A 45 kg battery stands in the hull of a tracked robot on two supports, one under each end. Please design the support; we use 120 a year.

Take the hull's 4 mm steel floor as datum. Each end of the battery has a foot 180 long, 30 wide and 6 thick, with two 9 mm holes 130 apart on its middle line. The foot's underside is level with the battery's. Between foot and support lies a rubber pad, held to 3.5 mm by sleeves round M8 × 25 screws. A hull stiffener passes under the battery and stands 19 mm above the floor; the two must not touch. Ahead of the front support the floor stays flat for 20 mm from the hole line.

On a 3 g bump the battery pulls or pushes with 1.3 kN in all. The battery is taken out from above, so nobody can hold a nut. The floor may be wet.

Height comes first. The stiffener stands 19 mm up and the pad gives 3.5, so a 15 mm bar would put the battery on the stiffener. A 20 mm bar lifts it to 23.5 and leaves 4.5 mm of air.

I saw the rail from 30 × 20 flat bar in S235, 180 long, the same plan as the battery's foot, and weld it to the floor. A bent bracket would need bends and still lack thread depth. Two M8 holes, 130 apart, are tapped straight through the 20 mm, so no nut is needed underneath. The screw spends 6 mm in the foot and 3.5 in the sleeve; 15.5 mm engage, and its tip stops 4.5 mm above the floor. Shared by four screws, the 1.3 kN is about 330 N each, which is little for M8. The front rail reaches 15 mm ahead of its hole line, and so stays on the flat floor. The threads are masked when the hull is painted.

The model, in CadQuery:

```python
"""Battery rail."""

import cadquery as cq

ENDS = (-1, 1)
BATTERY_W = 180
BATTERY_PITCH = 130
RAIL_W, RAIL_H = 30, 20

result = (
    cq.Workplane("XY")
    .rect(BATTERY_W, RAIL_W)
    .extrude(RAIL_H)
    .faces(">Z")
    .workplane(origin=(0, 0, RAIL_H))
    .pushPoints([(end * BATTERY_PITCH / 2, 0) for end in ENDS])
    .hole(8)
)
```
